- Side rail of a log splitter. It keeps logs on the bed and also carries the near wheel.
- Datum: x forward from the beam's rear end, y from the machine's middle, z up from the ground.
- Front support: a flat saddle at z = 350, with M8 bolts at x = 678.5 and 725.5, y = -72.5. The handle, a 34 mm tube, slides in from the front as far as x = 660 and shares these bolts.
- Rear support: an M8 weld nut facing outward at x = 45, y = -50.5, z = 274.
- Wheel: a 12 mm axle across the machine at x = -44, z = 92. The wheel's middle is at y = -124.5.
- A moving carriage reaches out to y = -51 beside the rail.
- Loads: logs of 300 N, shared with the rail opposite; 270 N at the wheel when the machine is tipped to roll.
- Outdoors. Our benders need a radius of at least two tube diameters.
- 30,000 a year.

One tube can do both jobs: run level beside the log, then turn down to the axle. I take 38 × 1.5 mm tube in S235, whose 35 mm bore accepts the handle with 1 mm to spare. Its inner face lies at y = -53.5, 2.5 mm clear of the carriage.

A single 64° bend on a 76 mm radius, the tightest allowed, sends the leg down and back. The wheel's 270 N acts 89 mm behind the rear bolt, giving 24 N·m and about 16 MPa. The bolt hole lies on the neutral line for that bending. The wheel also runs 52 mm outside the tube's middle, which bends the leg sideways by 13 N·m. Together that makes 27 N·m, or 18 MPa in the whole tube. The sideways part does reach the bolt's holes: it puts about 13 MPa on the section they leave. Even tripled at their edges, that is far below the 235 MPa at which the steel yields.

Bolts would crush so thin a tube. At the three bolts I therefore open the first wall to 12.5 mm, so that a spacer passes through and supports the opposite wall. The axle gets a plain 12.2 mm hole, and the tube runs on 25 mm past it. The tube is bent over a mandrel, drilled in a jig afterwards so the holes keep their places, and powder-coated.

The model, in CadQuery:

```python
"""Near rail. The origin is the knee, where the two straight centre lines meet: x = 91, y = -72.5, z = 369 in the brief."""

from math import cos, radians, sin, tan
import cadquery as cq

TUBE_D = 38
TUBE_T = 1.5
BEND_R = 76
RAIL_Z = 369
RAIL_KNEE = 91
RAIL_END = 750
RAIL_RAKE = 26
RAIL_BOLT_DROP = 95
SADDLE_X = 702
BOLT_PITCH = 47
RAIL_WAY = cq.Vector(-sin(radians(RAIL_RAKE)), 0, -cos(radians(RAIL_RAKE)))
SPACER_D = 12
WHEEL_D = 184
AXLE_ON_RAIL = RAIL_WAY * ((WHEEL_D / 2 - RAIL_Z) / RAIL_WAY.z)
BOLT_ON_RAIL = RAIL_WAY * (-RAIL_BOLT_DROP / RAIL_WAY.z)
BOLT_PAIR = (-BOLT_PITCH / 2, BOLT_PITCH / 2)
BOLT_D = 8

# The bend starts and ends this far from the knee
bend = BEND_R * tan(radians((90 - RAIL_RAKE) / 2))
bend_end = RAIL_WAY * bend
rail_end = AXLE_ON_RAIL + RAIL_WAY * 25

centre = (
    cq.Workplane("XZ")
    .moveTo(RAIL_END - RAIL_KNEE, 0)
    .lineTo(bend, 0)
    .tangentArcPoint((bend_end.x, bend_end.z), relative=False)
    .lineTo(rail_end.x, rail_end.z)
)

tube = (
    cq.Workplane("YZ", origin=(RAIL_END - RAIL_KNEE, 0, 0))
    .circle(TUBE_D / 2)
    .circle(TUBE_D / 2 - TUBE_T)
    .sweep(centre)
)

# Bolt holes through the tube, opened up for the spacer in the first wall
tube = (
    tube.copyWorkplane(cq.Workplane("XY", origin=(0, 0, TUBE_D / 2)))
    .pushPoints([(SADDLE_X - RAIL_KNEE + x, 0) for x in BOLT_PAIR])
    .cboreHole(BOLT_D + 0.5, SPACER_D + 0.5, TUBE_D / 4)
)
tube = (
    tube.copyWorkplane(cq.Workplane("ZX", origin=(0, TUBE_D / 2, 0)))
    .pushPoints([(BOLT_ON_RAIL.z, BOLT_ON_RAIL.x)])
    .cboreHole(BOLT_D + 0.5, SPACER_D + 0.5, TUBE_D / 4)
)

# Axle hole
tube = (
    tube.copyWorkplane(cq.Workplane("ZX", origin=(0, TUBE_D / 2, 0)))
    .pushPoints([(AXLE_ON_RAIL.z, AXLE_ON_RAIL.x)])
    .hole(12.2)
)

result = tube
```
